Our cargo glider rides on a roller floor in the aircraft, and later lands on its belly. Both times it stands on this board.

The roller lane takes a board 1,219 mm (48 in) wide. With y aft from the nose seam, the glider weighs 450 kg and balances between y = 870 and 900 with its wings open, and near 1,040 with them folded. It must not tip off the board in either state.

The board is fixed under a flat wooden floor, 728 mm wide and 12 mm thick. The floor has holes for 5 mm countersunk wood screws, 25 mm long, at x = ±290 from the centre line and y = 605, 780, 955, 1,130 and 1,305. Bolt heads in the floor are flush.

It slides once over grass, gravel or wet soil at about 45 m/s. We build 100 gliders a year and want every kilogram we can get.

The lane fixes the width at 1,219 mm. A length of 790 mm, from y = 560 to 1,350, leaves more than 300 mm of board ahead of and behind the balance point, with the wings open or folded.

It is routed from 18 mm plywood, which is cheap to lose and slides without a metal sole. The board stands out about 245 mm beyond the floor on each side, and there it keeps its full thickness behind the bevel of its front edge.

Under the floor it can be lighter. Eight pockets of 255 x 165 mm, 11 mm deep, are cut into the top face, where the floor closes them. They take out 3.7 litres of wood, about 2.4 kg. Below them 7 mm remain for wear, and ribs of 20 mm between them carry the glue.

The pockets end at x = ±265, so both rows of screws meet solid wood. Their pilot holes are 3.2 mm wide and 15 mm deep, and stop 3 mm short of the sliding face.

The underside of the front edge has a bevel 12 mm high and 30 mm long, across the full width. A square edge would stand 18 mm below the floor, and at 45 m/s it would dig into wet soil or catch on stones. The 6 mm left above the bevel keep the edge from splintering; a stone that stands more than 12 mm out of the ground can still strike them. The wood is solid for 35 mm ahead of the pockets, so the bevel stays clear of them. The flat sliding face then starts at y = 590, still 280 mm ahead of the foremost balance point, so the glider does not tip off it.

The model, in CadQuery:

```python
"""Skid board. The origin is the middle of its top face, 955 mm aft of the nose seam."""

from functools import cache
import cadquery as cq

skid_w, skid_l, skid_t, skid_front = 1219, 790, 18, 560  # 48 inch skid of the container delivery system
skid_screws = [(x, y) for x in (-290, 290) for y in range(605, 1306, 175)]
skid_pocket, skid_rib = (255, 165, 11), 20  # lightening pockets under the floor
skid_bevel = (30, 12)  # length and height, under the front edge, so that it rides over soil and stones


@cache
def make_skid_board():
    length, height = skid_bevel
    front = -skid_l / 2
    bevel = (
        cq.Workplane("YZ")
        .polyline([
            (front + length, -skid_t),
            (front - length, -skid_t + 2 * height),
            (front - length, -skid_t),
        ])
        .close()
        .extrude(skid_w, both=True)
    )
    pockets = (
        cq.Workplane("XY")
        .rarray(skid_pocket[0] + skid_rib, skid_pocket[1] + skid_rib, 2, 4)
        .rect(*skid_pocket[:2])
        .extrude(-skid_pocket[2])
        .edges("|Z")
        .fillet(25)
    )
    return (
        cq.Workplane("XY")
        .rect(skid_w, skid_l)
        .extrude(-skid_t)
        .edges("|Z")
        .fillet(6)
        .cut(bevel)
        .pushPoints([(x, y - skid_front - skid_l / 2) for x, y in skid_screws])
        .hole(3.2, 15)
        .cut(pockets)
    )


result = make_skid_board()
```
